Measured from its mounting face, this end cover of a servo motor carries a 6205 bearing from 3 to 18 mm behind and a 25 x 40 x 7 oil seal just ahead of it, and closes a housing whose front face lies at 14 mm, with an 88 mm bore and M5 threads at (-28, 45) mm from the axis, seen from the rear, and its quarter turns. The machine has a 95 mm recess for an h7 spigot 5 mm high, a deeper 55 mm hole inside, and four M8 threads on a 115 mm circle in a 100 mm square face, and a plate with four M3 screws on a 61 mm circle retains the bearing. Coils begin 21 mm behind the mounting face, the bearing brings 625 N across and 205 N along the axis, hosing and gearbox oil reach the outside; 10,000 a year.

Bosses, ribs and pockets at this volume call for a die casting in A380, painted, then turned where it seats. The flange is 12 mm thick. Between a 60 mm hub and an 81 mm rim the back is cored out to 1.5 mm behind the mounting face, while the front is recessed to 2 mm ahead of it; that leaves a 3.5 mm floor, stiffened by eight ribs.

The bearing seat is 0.015 mm under 52, and ends 0.2 mm short of the ring's rear face, so the plate clamps the ring and not the hub. The seal sits in a boss 48 mm across that stands 7 mm forward. Heads of the M5 screws sink into pockets 5.5 mm deep, 0.5 mm below the mounting face. The register carries an O-ring groove, and pockets in the joint face keep the rim from becoming a thick lump in the casting.

The part in CadQuery (millimetres):

```python
"""Front shield."""

import math
import cadquery as cq

FRAME, FLANGE_T, FLANGE_R = 100, 12, 8
BOLT_CIRCLE, BOLT_HOLE = 115, 9  # four M8
SPIGOT_D, SPIGOT_H = 94.98, 5  # 95 h7
HOUSING_AT = 14
HALF = FRAME / 2
DRAFT, CORE_DRAFT, BOSS_DRAFT = 1, 1.5, 2.5
LEAD_IN, DRILL_POINT = 0.5, 140
PITCH = {2.5: 0.45, 3: 0.5, 4: 0.7, 5: 0.8, 6: 1}
CLEAR = {2.5: 2.9, 3: 3.4, 4: 4.5, 5: 5.5}
REGISTER_PLAY = 0.06
CHANNEL, CHANNEL_R, SHOULDER_R = 33, 7.5, 4  # corner channels for the mounting bolts
FRONT_BORE = 88
TIE_SCREW = (-28, 45)
TIE_POCKET_W = 10
TIE_POCKET_H = 5.5
REGISTER_L = 5
RING_GROOVE_AT = 1.2
RING_GROOVE_W = 2
RING_GROOVE_H = 1.2
FACE_STEPS = [(24, -7, -4.5, 2), (29.3, -4.5, -2, 0.5), (39.3, -2, -3.5, 0.5), (44, -3.5, -SPIGOT_H, 0.5)]  # radius, level inside it, level outside it, blend into that
SEAL_D, SEAL_W, SEAL_AT, SEAL_SHOULDER_D, SEAL_CHAMFER = 40, 7, -6.5, 36, 1.2
FRONT_BEARING, FRONT_BEARING_AT, FRONT_RELIEF_D = (25, 52, 15, 33.6), 3, 45  # 6205: bore, outside, width, inner ring
SEAT_FIT, KEEPER_NIP = 0.015, 0.2  # the front seat is 52 M7, and the outer ring stands proud of it, so that the keeper clamps the ring
FRONT_HUB_D, FRONT_RIM_D, FRONT_FLOOR, FRONT_RIB_TOP = 60, 81, 1.5, 12
RIB_T, RIB_R, BOSS_D, ROOT_R = 3, 0.8, 9, 1.5
FRONT_CORING = (46.1, 3.2, 9)
CORING_D = 6
KEEPER_CIRCLE = 61
KEEPER_THREAD_L = 7.5
KEEPER_AT = FRONT_BEARING_AT + FRONT_BEARING[2]
HUB_FACE_AT = KEEPER_AT - KEEPER_NIP


def polar(radius, angle):
    return radius * math.cos(math.radians(angle)), radius * math.sin(math.radians(angle))


def lean(depth, angle=DRAFT):
    return depth * math.tan(math.radians(angle))


def turned(x, y, angle):
    c, s = polar(1, angle)
    return x * c - y * s, x * s + y * c


TIE_SCREWS = [turned(*TIE_SCREW, 90 * k) for k in range(4)]
KEEPER_SCREWS = [polar(KEEPER_CIRCLE / 2, 90 * k) for k in range(4)]


def level(z, toward=1):
    """The plane across the shaft at z, facing the rear (1) or the front (-1)."""
    return cq.Plane(origin=(0, 0, z), xDir=(toward, 0, 0), normal=(0, 0, toward))


def outline(points, plane="XY"):
    """A closed outline through (x, y), or (x, y, corner radius)."""
    shape = cq.Workplane(plane)
    for i, (x, y, *r) in enumerate(points):
        start, arc = (x, y), None
        if r and r[0]:
            corner = cq.Vector(x, y)
            before = (cq.Vector(*points[i - 1][:2]) - corner).normalized()
            after = (cq.Vector(*points[(i + 1) % len(points)][:2]) - corner).normalized()
            half_angle = before.getAngle(after) / 2
            setback = r[0] / math.tan(half_angle)
            middle = corner + (before + after).normalized() * (r[0] / math.sin(half_angle) - r[0])
            end = corner + after * setback
            start = (corner + before * setback).toTuple()[:2]
            arc = middle.toTuple()[:2], end.toTuple()[:2]
        shape = shape.lineTo(*start) if i else shape.moveTo(*start)
        if arc:
            shape = shape.threePointArc(*arc)
    return shape.close()


def revolved(points):
    """An outline of (radius, z), revolved about the shaft."""
    return outline(points, "XZ").revolve(360, (0, 0, 0), (0, 1, 0))


def four_ways(quarter):
    """The first quadrant's points, mirrored into the other three."""
    upper = quarter + [(-x, y, *r) for x, y, *r in reversed(quarter)]
    return upper + [(x, -y, *r) for x, y, *r in reversed(upper)]


def notched_square(half, notch, outer_r, inner_r, plane):
    return outline(four_ways([(half, notch, outer_r), (notch, notch, inner_r), (notch, half, outer_r)]), plane)


def drill_depth(d, thread_length):
    return thread_length + 1.6 * PITCH[d]


def tapped_hole(d, length):
    """A blind thread from z = 0 down, with its core hole and the drill's point."""
    core, bottom = (d - PITCH[d]) / 2, -drill_depth(d, length)
    return revolved([(0, 0), (d / 2, 0), (d / 2, -length), (core, -length), (core, bottom), (0, bottom - lean(core, 90 - DRILL_POINT / 2))])


def register(d, root, way):
    """The outside of a shield's register with its O-ring groove, from its root to its tip."""
    r, groove_end = (d - REGISTER_PLAY) / 2, RING_GROOVE_AT + RING_GROOVE_W
    floor = d / 2 - RING_GROOVE_H
    path = [(r, 0), (r, RING_GROOVE_AT), (floor, RING_GROOVE_AT), (floor, groove_end), (r, groove_end), (r, REGISTER_L - LEAD_IN), (r - LEAD_IN, REGISTER_L)]
    return [(x, root + way * z) for x, z in path]


def shield_room(hub_d, rim_d, mouth, floor):
    """The cored ring between a shield's hub and its rim."""
    slope = lean(abs(mouth - floor), CORE_DRAFT)
    return revolved([(hub_d / 2, mouth), (rim_d / 2, mouth), (rim_d / 2 - slope, floor, ROOT_R), (hub_d / 2 + slope, floor, ROOT_R)])


def ribs(hub_d, rim_d, count, foot, top):
    """Ribs from a shield's hub to its rim."""
    return (
        cq.Workplane(level(foot))
        .polarArray((hub_d + rim_d) / 4, 0, 360, count)
        .rect((rim_d - hub_d) / 2 + RIB_T, RIB_T)
        .extrude(top - foot, taper=BOSS_DRAFT)
    )


def rim_pocket(plane, radius, width, depth):
    """One of eight curved pockets that keep a shield's rim thin, with a web between each two."""
    inner, outer = radius - width / 2, radius + width / 2
    return (
        cq.Workplane(plane)
        .moveTo(*polar(inner, 4))
        .threePointArc(polar(inner, 22.5), polar(inner, 41))
        .tangentArcPoint(polar(outer, 41), relative=False)
        .threePointArc(polar(outer, 22.5), polar(outer, 4))
        .tangentArcPoint(polar(inner, 4), relative=False)
        .close()
        .extrude(depth, taper=3)
    )


def front_face():
    """The stepped front of the shield, from the seal boss out to the spigot."""
    points = []
    for radius, inside, outside, blend in FACE_STEPS:
        slope = lean(abs(outside - inside), 5)
        points += [(radius - slope, inside, 0.5), (radius + slope, outside, blend)]
    return points


def front_bore():
    """Seal seat, shoulder, relief and bearing seat, from front to rear."""
    nose, seal_end, seat = FACE_STEPS[0][1], SEAL_AT + SEAL_W, (FRONT_BEARING[1] - SEAT_FIT) / 2
    return [(SEAL_D / 2 + SEAL_CHAMFER, nose), (SEAL_D / 2, nose + SEAL_CHAMFER), (SEAL_D / 2, seal_end), (SEAL_SHOULDER_D / 2, seal_end),
            (SEAL_SHOULDER_D / 2, FRONT_BEARING_AT - LEAD_IN), (FRONT_RELIEF_D / 2, FRONT_BEARING_AT - LEAD_IN), (FRONT_RELIEF_D / 2, FRONT_BEARING_AT),
            (seat, FRONT_BEARING_AT), (seat, HUB_FACE_AT - LEAD_IN), (seat + LEAD_IN, HUB_FACE_AT)]


nose, tip, rim = FACE_STEPS[0][1], HOUSING_AT + REGISTER_L, SPIGOT_D / 2
shield = outline(four_ways([(HALF, HALF, FLANGE_R)]), level(FLANGE_T, -1)).extrude(FLANGE_T, taper=DRAFT)
shield = shield.union(notched_square(HALF, CHANNEL, SHOULDER_R, CHANNEL_R, level(FLANGE_T)).extrude(HOUSING_AT - FLANGE_T, taper=DRAFT))
shield = shield.union(revolved([(0, 0), (0, nose), *front_face(), (rim - LEAD_IN, -SPIGOT_H), (rim, LEAD_IN - SPIGOT_H), (rim, 0)]))
shield = shield.union(revolved([(0, HOUSING_AT), *register(FRONT_BORE, HOUSING_AT, 1), (0, tip)]))
shield = shield.cut(shield_room(FRONT_HUB_D, FRONT_RIM_D, tip, FRONT_FLOOR))
shield = shield.union(ribs(FRONT_HUB_D, FRONT_RIM_D, 8, FRONT_FLOOR - 1, FRONT_RIB_TOP))
shield = shield.edges("%LINE").filter(lambda e: abs(e.Center().z - FRONT_FLOOR) < 0.01).fillet(RIB_R)

# bosses for the keeper
bosses = (
    cq.Workplane(level(FRONT_FLOOR - 1))
    .pushPoints(KEEPER_SCREWS)
    .circle(BOSS_D / 2 + 0.2)
    .extrude(HUB_FACE_AT - FRONT_FLOOR + 1, taper=BOSS_DRAFT)
)
shield = shield.union(bosses)

pocket = rim_pocket(level(HOUSING_AT, -1), *FRONT_CORING)
for k in range(8):
    shield = shield.cut(pocket.rotate((0, 0, 0), (0, 0, 1), 45 * k))

# across each corner from a tie screw
coring = (
    cq.Workplane(level(HOUSING_AT, -1))
    .pushPoints(TIE_SCREWS)
    .circle(CORING_D / 2)
    .extrude(FRONT_CORING[2], taper=3)
)
shield = shield.cut(coring)
shield = shield.cut(revolved([(0, nose), *front_bore(), (FRONT_HUB_D / 2 + 1, HUB_FACE_AT), (FRONT_HUB_D / 2 + 1, tip), (0, tip)]))

# pockets for the heads of the tie screws, open to the sides
tie_pocket = (
    cq.Workplane("XY")
    .pushPoints([(TIE_SCREW[0], TIE_SCREW[1] + TIE_POCKET_W / 2)])
    .slot2D(2 * TIE_POCKET_W, TIE_POCKET_W, 90)
    .extrude(TIE_POCKET_H, taper=BOSS_DRAFT)
)
for k in range(4):
    shield = shield.cut(tie_pocket.rotate((0, 0, 0), (0, 0, 1), 90 * k))

shield = shield.copyWorkplane(cq.Workplane(level(tip))).pushPoints(TIE_SCREWS).hole(CLEAR[5])
shield = shield.copyWorkplane(cq.Workplane(level(tip))).polarArray(BOLT_CIRCLE / 2, 45, 360, 4).hole(BOLT_HOLE)
for x, y in KEEPER_SCREWS:
    shield = shield.cut(tapped_hole(3, KEEPER_THREAD_L).translate((x, y, HUB_FACE_AT)))

result = shield
```
